- Rotating end of a drone motor; joins the magnet ring to the propeller below it. Up to 4 N m, 65 N upward thrust, 6,160 rpm.
- Datum: the propeller's face, heights upward.
- Propeller: four M3 screws on an 18 mm circle.
- Shaft: 8 mm, pressed in, with an 11 mm head sunk 1.5 into the face. The bearing's inner ring, 11.5 across, rests on the bell at 9.
- Steel magnet ring: 68 outside, 65.6 bore, lower end at 7, to be centred and bonded.
- Standing parts: windings down to 7, between radii 19 and 29.5; bearing housing, 26 across, down to 9.
- Cooling air comes down through the windings and must get out.
- Low mass matters. 1,600 a year.

Everything here must run true to the shaft, so the bell is turned from 6061, with the holes and windows milled after.

A hub 26 mm across and 6.5 high gives the M3 screws their thread. Four newton-metres on the 9 mm screw radius is 444 N, or 111 N a screw. A narrow 11 mm boss rises from the hub to the bearing's inner ring, so thrust passes straight into it without touching the outer ring.

From the hub a 2 mm web runs out to the rim, 3 mm below the windings. Six windows take mass out of it and leave spokes 4 mm wide.

Air leaves through the windows and through two rows of twelve slots in the rim, each 0.7 mm high, cut with a small saw. A lip of 65.55 mm, 1.5 high, centres the magnet ring for bonding.

CAD program (FreeCAD, mm):

```python
"""Bell. z points up, and the propeller's face lies at z = -46: a height counted from that face is z + 46."""

import math
import FreeCAD as App
import Part
from FreeCAD import Vector

motor_d = 68
yoke_bore = 65.6
yoke_bottom = -39
bell_bottom = -44
bell_face = -46
shaft_d = 8
bearing_zs = (-26.5, -37)
bell_slots = 12
bell_windows = 6
bell_bore, bell_hub, shaft_head, bell_web, bell_seat = 63.6, 26, 11, -42, -39.5
hub_circle = 18
ORIGIN = Vector(0, 0, 0)
UP = Vector(0, 0, 1)


def polar(r, degrees):
    return r * math.cos(math.radians(degrees)), r * math.sin(math.radians(degrees))


def circle_of(d, count=4, first=45):
    return [polar(d / 2, first + k * 360 / count) for k in range(count)]


def panel(outline):
    return Part.Face(Part.makePolygon(outline + outline[:1]))


def turned(profile):
    """Revolves a profile of (diameter, place along the axis)."""
    return panel([Vector(d / 2, 0, z) for d, z in profile]).revolve(ORIGIN, UP, 360)


def drill(d, depth, x, y, z):
    """A cylinder that goes down from z."""
    return Part.makeCylinder(d / 2, depth, Vector(x, y, z - depth))


def around(shape, count):
    return [shape.rotated(ORIGIN, UP, k * 360 / count) for k in range(count)]


def bell_window():
    """Lies between two circles and two lines that leave (4, 0) at 30 degrees to the x axis."""
    inner, outer = 16, 29

    def corner(r, side):
        angle = 30 - math.degrees(math.asin(4 * math.sin(math.radians(30)) / r))
        return Vector(*polar(r, side * angle), bell_bottom)

    a, b = corner(inner, -1), corner(outer, -1)
    c, d = corner(outer, 1), corner(inner, 1)
    outline = Part.Wire([
        Part.LineSegment(a, b).toShape(),
        Part.Arc(b, Vector(outer, 0, bell_bottom), c).toShape(),
        Part.LineSegment(c, d).toShape(),
        Part.Arc(d, Vector(inner, 0, bell_bottom), a).toShape(),
    ])
    window = Part.Face(outline).extrude(Vector(0, 0, bell_web - bell_bottom))
    upright = [e for e in window.Edges if e.BoundBox.ZLength > 1]
    return window.makeFillet(3.2, upright)


bell_saw_d, bell_saw_r, bell_slot_w, bell_slot_zs = 20, 41, 0.7, (-41.9, -40.4)


def bell_outside():
    """From the propeller's face to the lip that centres the yoke."""
    lip = yoke_bore - 0.05
    return [(bell_hub, bell_face), (bell_hub, bell_bottom), (motor_d - 1.6, bell_bottom), (motor_d, bell_bottom + 0.8), (motor_d, yoke_bottom),
            (lip, yoke_bottom), (lip, yoke_bottom + 1.5)]


bell = turned([(shaft_head, bell_face), *bell_outside(), (bell_bore, yoke_bottom + 1.5), (bell_bore, bell_web), (bell_hub, bell_web), (bell_hub, bell_seat),
               (shaft_head, bell_seat), (shaft_head, bearing_zs[1]), (shaft_d, bearing_zs[1]), (shaft_d, bell_face + 1.5), (shaft_head, bell_face + 1.5)])
bell = bell.cut(around(bell_window(), bell_windows))
for z in bell_slot_zs:
    saw = drill(bell_saw_d, bell_slot_w, bell_saw_r, 0, z + bell_slot_w)
    bell = bell.cut(around(saw, bell_slots))
bell = bell.cut([drill(3, bell_seat - bell_face, x, y, bell_seat) for x, y in circle_of(hub_circle)])

result = bell.removeSplitter()
Part.show(result)
```
